- Core of a plastic-sleeved rod that catches wafers when a slow-turning rotor holds them upside down.
- Datum: face of the drive disc, mm. The rod stands square on it, 77 from the rotor's axis, in a 3 deep seat bored to suit, and is welded there.
- The sleeve is a PFA tube, 9.7 outside and 8.2 inside. It must slide off over the far end and turn by hand.
- A notched support holds the sleeve's far end, 150.5 to 155.5 from the disc. Total play leaves the rod 0.23 to move outward.
- To free a sleeve, the far end is pressed 0.5 inward by hand.
- A ring's face lies 160 from the disc; the rod must not touch it.
- 1,800 rpm; rod and sleeve pull 200 N.
- Deionised water, up to 80 °C. 300 a year.

The rod must be stiff at speed, yet give way to a hand. Bright 316L bar of 7.94 mm leaves 0.26 mm of play in the sleeve, enough to slide and turn it.

Held only by its weld, the rod would see about 320 MPa at the root from its 200 N, and yield. With the far end resting in the support it sees about 78 MPa from the pull and 22 from taking up the 0.23 mm of play. That is near 100 MPa, under the 170 MPa yield.

Pressing the end in by 0.5 mm takes about 15 N and stresses the root by less than 50 MPa, so it springs back.

I cut it to 159.5 mm. It fills the seat and ends 3.5 mm short of the ring, 1 mm past the sleeve. Chamfers of 0.5 mm help the sleeve on.

The part in build123d (millimetres):

```python
"""Retaining rod. Z runs from its free end, at 0, to the bottom of its seat, at 159.5; the disc's face is at 156.5."""

from build123d import *

GAP = 160
EDGE = 0.5
SEAT_DEPTH = 3  # flat-bottomed seats locate the rods for welding
ROD_D = 7.938
RETAINER_LIFT = 3.5  # free end above the ring
RETAINER_L = GAP + SEAT_DEPTH - RETAINER_LIFT
STANDING = (Align.CENTER, Align.CENTER, Align.MIN)
d = ROD_D
length = RETAINER_L

with BuildPart() as rod:
    Cylinder(d / 2, length, align=STANDING)
    chamfer(rod.edges().filter_by(GeomType.CIRCLE), EDGE)

result = rod.part
```
